Background: the front end of a soft bladder must stay over the fingertip while it slides lengthwise. Heights are from the underside of the strip it rides on; lengths are from the mouth.

- The strip, 21.8 mm wide and 2.5 mm thick, forms the floor over the first 27 mm. It is sewn to the pocket and holds it back against the bladder's push.
- The bladder is half-round, 22 mm wide, with its top at 15.7 mm. Its nose is domed and reaches 4 mm beyond the full section.
- At rest the bladder's full section ends as little as 7 mm inside. It slides up to 20 mm further in.
- It can be drawn out completely and must find its way back.
- At the end of its travel it pushes forward with up to 20 N.
- Below the strip a second pocket, 21.8 mm wide outside, holds the fingertip. The two must be joined.
- 100 a year.

The travel sets the length: 7 + 20 = 27 mm at full section, 21.8 mm wide inside and 15.6 to 15.8 mm high, so the fabric just touches the bladder. Beyond that it closes over 11 mm to a small blunt end. At full travel the front of the nose is at 27 + 4 = 31 mm, 7 mm short of this end, so the sloping roof and sides take the push.

At the mouth the roof rises to 16.8 mm. This flare catches the domed nose when the bladder comes back.

The sides run 3 mm below the strip's underside. They lap over the pocket below and give a seam allowance for top-stitching. The push passes into the strip, whose edges are sewn to the sides: over 2 × 27 = 54 mm of seam, 20 N is roughly 0.37 N/mm.

The shape curves both ways, which flat cloth cannot follow without darts. Synthetic stretch fabric, 1 mm thick, is therefore drawn over a former, heat-set there so that it keeps the shape, and trimmed at mouth and seam.

The model, in build123d:

```python
"""Tip pocket."""

import math
from build123d import *

BODY_W = 20
BODY_H = BODY_W / 2
SKIN = 1  # the bladder's soft outer layer
OUTER_R = BODY_H + SKIN
CLOTH_T = 1
GRIP = 0.1  # the fabric presses this far into the bladder on each side
STRIP_W = 2 * (OUTER_R - GRIP)
POCKET_ROOM = 27  # so far the pocket has the bladder's full section, and the strip as its floor
POCKET_PLAN = [*((x, STRIP_W / 2) for x in (0, 5, 20, POCKET_ROOM)), (31, 9.2), (35, 6.3), (38, 3.6)]
TIP_POCKET = [(*plan, high) for plan, high in zip(POCKET_PLAN, (16.8, 15.6, 15.8, 15.7, 12.6, 7.6, 3.2))]
POCKET_LAP = 3  # seam allowance: the tip pocket laps down over the fingertip's, and is top-stitched
POCKET_NOSE = 20  # from here on the arches are joined by a smooth loft


def pocket_solid(rows, grow, overrun=0.0, lap=0.0):
    """A pocket's shape, standing on its seam at z = 0: arches that close toward the tip."""
    arches = []
    for k, (x, half, high) in enumerate(rows):
        before, after = rows[max(k - 1, 0)], rows[min(k + 1, len(rows) - 1)]
        lean = [math.hypot(1, (after[i] - before[i]) / (after[0] - before[0])) for i in (1, 2)]
        if k == len(rows) - 1:
            x, lean = x + grow, [0.7, 0.5]
        half, high, leg = half + grow * lean[0], high + grow * lean[1], 0.22 * high
        with BuildSketch(Plane.YZ.offset(x)) as arch:
            with BuildLine():
                EllipticalCenterArc((0, leg), half, high - leg, start_angle=0, arc_size=180)
                Polyline((-half, leg), (-half, -overrun - lap), (half, -overrun - lap), (half, leg))
            make_face()
        arches.append(arch.sketch)
    nose = [x for x, *_ in rows].index(POCKET_NOSE)
    with BuildPart() as solid:
        loft(arches[:nose + 1], ruled=True)
        loft(arches[nose:])
        if overrun:
            extrude(arches[0], overrun, dir=(-1, 0, 0))
    return solid.part


rows = TIP_POCKET
lap = POCKET_LAP

outside, room = pocket_solid(rows, CLOTH_T, 0, lap), pocket_solid(rows, 0, 1, lap)
with BuildPart() as shell:
    add(outside)
    add(room, mode=Mode.SUBTRACT)

result = shell.part
```
